Two casters of a 20 t cart hang from one cross beam that tilts on a middle pin, so that both always share the load. This part is the bare beam. Datum: the pin's axis, at the cart's centre line.

- The pin runs fore and aft through a tubular boss, 109.8 outside, which is welded into the beam.
- Caster seats, 420 square, are welded under it at y ±750, with their upper faces at z -75.
- Each caster pushes up with 77.7 kN, and its wheels swivel all round, so they may stand 160 off the seat's middle in any direction.
- Deck ribs lie above at z +85, out to y 800. The beam tilts 0.7 degrees each way.
- The pin's saddles leave 365 fore and aft. Frame members stand at y ±975.
- End plates 8 thick, each with a 10 vent hole, are welded over the beam's open ends.
- 60 a year.

The offset wheels twist the beam as well as bend it, so it should be a closed box. I saw it from hot-finished S355 section, 300 wide, 150 high and 16 thick. That height puts the top at z +75. The 10 mm left under the ribs gives the 0.7 degrees of tilt at y 800.

The bending moment peaks at the pin, when the wheels of both casters stand outward: 77.7 x (0.75 + 0.16) = 71 kN m. The boss needs a 110 hole through each side wall there, which removes nearly all of the wall's height. Since top and bottom do most of the bending work, the stress still stays at about 127 MPa. The welded boss carries the shear past the hole. Twist adds only 12.4 kN m / (2 x 284 x 134 x 16), or 10 MPa.

At 1,880 long the beam reaches almost to the outer edge of each seat, and stays 35 mm clear of the frame at either end, of which the end plates leave 27.

The model, in build123d:

```python
"""Rocker. Here the beam lies along x, which is the brief's y, and the hole for the pin's boss runs along y."""

from build123d import *

TUBE, TUBE_T, TUBE_R, VENT = 200, 16, 24, 6  # hot-finished box sections, EN 10210
ROCKER_L = 1880
ROCKER_W = 300
ROCKER_H = 150
ROCKER_HOLE = 110
DOWN = (Align.CENTER, Align.CENTER, Align.MAX)


def holes(d, spots, plane=Plane.XY, depth=None):
    """Holes in the piece that is being built: right through, or blind from the plane downward."""
    with Locations(*[plane.location * Pos(*spot) for spot in spots]):
        Cylinder(d / 2, depth or 2 * TUBE, align=DOWN if depth else Align.CENTER, mode=Mode.SUBTRACT)


def box_section(length, wall=TUBE_T, width=TUBE, height=TUBE, radius=TUBE_R, vented=True):
    with BuildPart() as tube:
        with BuildSketch(Plane.YZ):
            RectangleRounded(width, height, radius)
            RectangleRounded(width - 2 * wall, height - 2 * wall, radius - wall, mode=Mode.SUBTRACT)
        extrude(amount=length / 2, both=True)
        if vented:  # lets the air out while the ends are welded shut
            holes(VENT, [(0, 0)], Plane.XY, height / 2)
    return tube.part


with BuildPart() as beam:
    add(box_section(ROCKER_L, width=ROCKER_W, height=ROCKER_H, vented=False))
    holes(ROCKER_HOLE, [(0, 0)], Plane.XZ)

result = beam.part
```
